The release coil of a small 24 V brake is wound on a former, then potted in a ring-shaped groove of a steel magnet body.

- The groove runs from 12 to 18 mm radius and is 15 mm deep, open at the front.
- The coil's leads go out through a slot in the groove's outer wall, 5 mm wide and 9 mm deep from the steel face, also open at the front.
- The winding is 1,070 turns of 0.19 mm enamelled wire.
- Nothing may stand out of the groove, as an armature closes on the steel face.
- The former insulates the wire from the steel at the inner wall and at both ends.
- The coil can reach 120 °C.
- Yearly need: 10,000.

Room for copper decides this part, so its walls are as thin as will mould well. Flame-retardant PBT with 30% glass is stiff enough at 120 °C to hold thin flanges against the wire.

The bobbin is 14.4 mm long, which leaves it 0.6 mm below the steel face. It spans 12.15 to 17.85 mm radius, with at least 0.15 mm of play at either wall for the potting. The flanges are 0.9 mm thick at the rim and 1.0 at the root, and the tube is 0.9 to 1.05 mm. The leads leave between the flanges, straight into the slot, so neither flange needs a notch.

That leaves 4.65 x 12.5 = 58 mm² for wire. With each turn taking a 0.19 mm square, 1,070 turns need 39 mm², so there is room for enamel and uneven layers.

The bore tapers by 0.15 mm on the radius, to come off its core. Two slides form the winding space, and the sloped flanges let them draw.

CAD program (build123d, mm):

```python
"""Brake bobbin."""

from build123d import *

GROOVE_IN = 12
GROOVE_OUT = 18
BOBBIN_L, BOBBIN_WALL, BOBBIN_PLAY = 14.4, 0.9, 0.15


def half_section(points):
    """A profile of (radius, z) points, to be revolved about Z; a third number rounds that corner."""
    with BuildSketch(Plane.XZ) as face:
        Polygon(*[point[:2] for point in points], align=None)
        for r, z, rounding in [point for point in points if len(point) == 3]:
            fillet(face.vertices().sort_by_distance((r, z, 0))[0], rounding)
    return face.sketch


BOBBIN_IN, BOBBIN_OUT = GROOVE_IN + BOBBIN_PLAY, GROOVE_OUT - BOBBIN_PLAY

tube, slope = BOBBIN_IN + BOBBIN_WALL + 0.15, 0.1
with BuildPart() as bobbin:
    revolve(half_section([
        (BOBBIN_IN + 0.15, 0), (BOBBIN_OUT, 0), (BOBBIN_OUT, BOBBIN_WALL), (tube, BOBBIN_WALL + slope), (tube, BOBBIN_L - BOBBIN_WALL - slope),
        (BOBBIN_OUT, BOBBIN_L - BOBBIN_WALL), (BOBBIN_OUT, BOBBIN_L), (BOBBIN_IN, BOBBIN_L),
    ]), Axis.Z)

result = bobbin.part
```
